A robot's elbow is a powered hinge that children can reach. A ball in two halves must close it in; this is the half on the bearing side. Datum: the elbow's centre, y along the hinge axis, z up the arm, x to the side it bends to.
- Moving parts sweep up to 44.5 mm from the centre.
- A stem, 4 mm thick and 30 mm wide, leaves in the plane y = 0. It swings from straight down through 115 degrees towards +x, with a 3.5 mm lead beside it.
- Openings must keep out a 5.6 mm finger probe.
- The arm's cuffs have a spherical bore of 48.7 mm radius. The upper one takes over above z = 33, on a plane tilted 11 degrees, which rises towards +x.
- A fixed pin with an M3 thread ends at y = 40.
- The hinge's servo is fixed to the upper arm. It fills x = ±16.75 and y = ±22, from z = -13.75 up through the ball's open top.
- The other half is screwed on from its own side. 120 a year.

The ball's radius is 48 mm, 0.7 less than the cuffs' bore, and its wall 2.2 mm. That leaves 1.3 mm to the moving parts. Printing in PA12 gives this thin, slotted shell without a tool, and it takes paint.

Each half gives up 2.5 mm at the middle plane, so together they leave a 5 mm slot: 0.5 mm on either side of the stem, and too narrow for the probe. The slot runs 28 degrees past the bent position, where it leaves through the upper edge, and 32 past the straight one. The stem's half width takes 18 of those, and past the straight position the rest also lets the lead through.

A 12 mm boss meets the fixed pin, and one M3 screw, its head sunk, holds this half. Two 9 mm bosses with 2.3 mm holes take the other half's screws. They stand on the side away from the bend, where the stem never comes. Above, the ball is cut off where the cuff takes over.

The one screw to the pin lies on the hinge axis and holds by friction alone, and the cuffs' bores let a ball slip round. Without a stop, a turn of 7 degrees draws the upper edge at the bend 5.9 mm down along the ball's surface, and the probe gets in. So this half has a rib inside, 3 mm thick at y = 12 to 15, from the wall at the side away from the bend to x = -16.95, and from z = -10 to 20. Its straight edge lies 0.2 mm from the servo's side and stops the ball both ways. With the arm straight, the moving parts at this depth stay 18 mm below the rib, and they swing away from it.

The print may be 0.3 mm out. If the rib comes out long, the gap and the screw's 0.2 mm of play in its hole still let it pass the servo. If it comes out short, the gap grows to 0.2 + 0.3 + 0.2 = 0.7 mm at most. The ball then turns up to 3.8 degrees and draws an edge back 3.2 mm, which keeps the probe out.

The model, in CadQuery:

```python
"""Elbow ball, idler half."""

import math
import cadquery as cq

RANGE = dict(swing=(-40, 180), lift=(0, 130), twist=(-135, 95), elbow=(0, 115), wrist=(-180, 30), turn=(-60, 60), nod=(-20, 20))
PRINTED = 2.2
SEAM = 0.2
CLEAR = {2: 2.4, 2.5: 2.9, 3: 3.4, 4: 4.5, 5: 5.5, 6: 6.6}
PILOT = {2.2: 1.7, 2.9: 2.3, 4.2: 3.3}  # holes for thread-forming screws
# case: width, length, height, axis from the head; screw holes along and across; horn: diameter, height, bolt circle; thread
LARGE = dict(w=33.5, l=58.5, h=44, head=13.75, along=(-10.5, 41.5), across=13.5, horn=26, rise=3, pcd=20, m=2.5)
SERVO_HALF = LARGE["h"] / 2
PIN_TOP = 18
BALL_R = 48
BALL_SLOT = 5
ELBOW_SCREWS = [(-30, -21), (-36, 6)]
UPPER_CUT = (33, 11)  # the slanted end at the elbow: distance, tilt


def ball(r):
    return cq.Workplane("XY").sphere(r)


def boss(d, length, points, y):
    """Cylinders along +y that start at the given y, at points (x, z)."""
    return cq.Workplane("XZ", origin=(0, y, 0)).pushPoints(points).circle(d / 2).extrude(-length)


def slant(cut, beyond):
    """All that lies farther from the elbow than the upper arm's slanted end."""
    distance, tilt = cut
    plane = cq.Plane(origin=(0, 0, distance + beyond), normal=(-math.tan(math.radians(tilt)), 0, 1))
    return cq.Workplane(plane).circle(400).extrude(400)


def slot(start, end):
    """The way of the yoke's stem and of the cable beside it, between two angles from -z toward -x."""
    angles = [math.radians(start + (end - start) * k / 4) for k in range(5)]
    fan = [(-90 * math.sin(a), -90 * math.cos(a)) for a in angles]
    return cq.Workplane("XZ").polyline([(0, 0), *fan]).close().extrude(BALL_SLOT / 2, both=True)


shell = ball(BALL_R).cut(ball(BALL_R - PRINTED))
for screw in ELBOW_SCREWS:
    shell = shell.union(boss(9, 100, [screw], -50).intersect(ball(BALL_R - PRINTED / 2)))

rib_end = LARGE["w"] / 2 + SEAM  # the rib's edge along the servo's side keeps the ball from turning
rib = (
    cq.Workplane("XY")
    .box(BALL_R - rib_end, 3, 30, centered=False)
    .translate((-BALL_R, 12, -10))
    .intersect(ball(BALL_R - PRINTED / 2))
)
shell = (
    shell.union(rib)
    .cut(slot(-RANGE["elbow"][1] - 40, 32))
    .cut(slant(UPPER_CUT, -SEAM))
)

# the idler's half, which is screwed to the idler pin
seat = SERVO_HALF + PIN_TOP
result = (
    shell.intersect(cq.Workplane("XY").box(140, 70, 140).translate((0, 35, 0)))
    .union(boss(12, BALL_R - 1 - seat, [(0, 0)], seat))
    .cut(boss(CLEAR[3], 10, [(0, 0)], seat))  # screw holes
    .cut(boss(6.5, 10, [(0, 0)], seat + 4.5))
    .cut(boss(PILOT[2.9], 11, ELBOW_SCREWS, 0))
)
```
